- We need 4,000 a year of the carriage that takes a microscope's slide holder to and fro beside the stage.
- Datum: x right and y back from the optical axis, z up from the stage's top; carriage in its zero position.
- Rail: y = -47 to 80, face at x = 67. Its 60° groove suits a tongue 9 wide at x = 67.3 and 3.5 deep, centred on z = -9, with a gib below. A slot in the groove's floor, 2.4 deep, ends the travel on a 3 mm pin at y = 20. Its top has a millimetre scale from y = -40 to 10.
- Travel: 25 forward, 15 back, read to 0.1 mm.
- Rack pitch line: x = 68. The 24-tooth, module 0.5 pinion turns on an upright 8 mm sleeve at y = 62 and is sprung up against z = -17.
- An end block stands at x = 82 to 101, y = 36 to 67, underside z = -15, with M3 clearance holes at y = 40 and 54, z = -9. It carries a holder only 0.2 above the stage.
- Loads: 50 N at the stop; 5 N on the slide, as far left as x = -78.

The carriage must run straight and hold the end block level, because the slide holder clears the stage by only 0.2 mm. Its features share one section, so it is sawn from a 6063-T6 extrusion; the dovetail is milled and the whole anodised. The face and ledge that take the end block must be milled too, from 0.4 mm of stock on the extrusion, and before the dovetail, so that the blank can be located on them for it. As extruded, the face could be 0.1 mm out of flat, and the block would rock on it. If the dovetail were only 0.02 mm out of parallel over that face's 15 mm height, the holder would tip by 0.02 x 140 / 15 = 0.19 mm at the stage's far edge, 140 mm away, and all but touch.

It is 91 mm long, and at least 87 mm stays in the rail. A 5 N push on the slide, up to 145 mm away, then puts only 5 x 145 / 87 = 8 N on its ends.

The block stands on a ledge 1.5 mm wide. Without it, the clearance round the two M3 screws would let the block settle and the holder touch the stage.

The sleeve's bore is reamed to 8 mm at x = 74, one 6 mm pitch radius from the rack's pitch line. The flat underside takes the pinion's thrust.

The stop screw is threaded right through the tongue, and its head lies in a 4 mm deep well. Eleven engraved lines, 0.9 mm apart, form the vernier.

The part in OpenSCAD (millimetres):

```openscad
// Y carriage.

$fn = 96;

RAIL_X = 67.3;
RAIL_Z = -9;
KNOBS_X = 74;
KNOBS_Y = 62;
CARRIAGE_X = 82;
STOP_Y = 20;
Y_WAY = [9, 3.5];
LAND = 0.6;
PITCH = 0.5;  // M3
EPS = 0.5;

// A male dovetail as [across, up] from its shoulder.
function tongue(guide) =
    let (neck = guide[0] / 2, depth = guide[1], land = neck + (depth - LAND) / tan(60))
    [[neck, 0], [land, depth - LAND], [land, depth],
     [-land, depth], [-land, depth - LAND], [-neck, 0]];

// A hole down from the origin.
module hole(d, depth) {
    translate([0, 0, -depth]) cylinder(d = d, h = depth + EPS);
}

// A hole for a screw that goes in by length.
module tapped(size, length) {
    r = (size - PITCH) / 2;
    depth = length + 4 * PITCH + 0.1;
    tap_depth = length + 2 * PITCH;
    rotate_extrude()
        polygon([[0, EPS], [0, -depth - r / tan(118 / 2)], [r, -depth],
                 [r, -tap_depth], [size / 2, -tap_depth], [size / 2, EPS]]);
}

// Places a hole that goes in toward -x.
module left(at) {
    translate(at) rotate([0, 90, 0]) children();
}

CARRIAGE_Y = [-22, 69];
VERNIER_AT = -15;  // the scale is 50 long: the travel and the vernier
VERNIER = [for (k = [0:10]) [VERNIER_AT + 0.9 * k, k % 5 == 0 ? 4 : 2.5]];

module engrave(ticks, start) {
    for (tick = ticks)
        translate([start - 0.3, tick[0], 0])
            rotate([90, 0, 90])
                linear_extrude(tick[1] + 0.3)
                    polygon([[-0.2, 0.05], [0, -0.15], [0.2, 0.05]]);
}

STOP_WELL = 4;
BLOCK_LOW = -15;

module carriage_holes() {
    left([CARRIAGE_X, STOP_Y, RAIL_Z]) hole(6.5, STOP_WELL);
    left([CARRIAGE_X - STOP_WELL, STOP_Y, RAIL_Z])
        tapped(3, CARRIAGE_X - STOP_WELL - RAIL_X + Y_WAY[1]);
    for (y = [40, 54])
        left([CARRIAGE_X, y, RAIL_Z]) tapped(3, 6);
}

module knobs_bore() {
    translate([KNOBS_X, KNOBS_Y, 0]) hole(8, 20);
}

// The end block stands on its ledge.
module carriage_section() {
    polygon(concat(
        [[CARRIAGE_X, 0], [CARRIAGE_X, BLOCK_LOW], [CARRIAGE_X + 1.5, BLOCK_LOW],
         [CARRIAGE_X + 1.5, -17], [RAIL_X, -17]],
        [for (p = tongue(Y_WAY)) [RAIL_X - p[1], RAIL_Z - p[0]]],
        [[RAIL_X, 0]]
    ));
}

difference() {
    translate([0, CARRIAGE_Y[1], 0])
        rotate([90, 0, 0])
            linear_extrude(CARRIAGE_Y[1] - CARRIAGE_Y[0])
                carriage_section();
    engrave(VERNIER, RAIL_X);
    carriage_holes();
    knobs_bore();
}
```
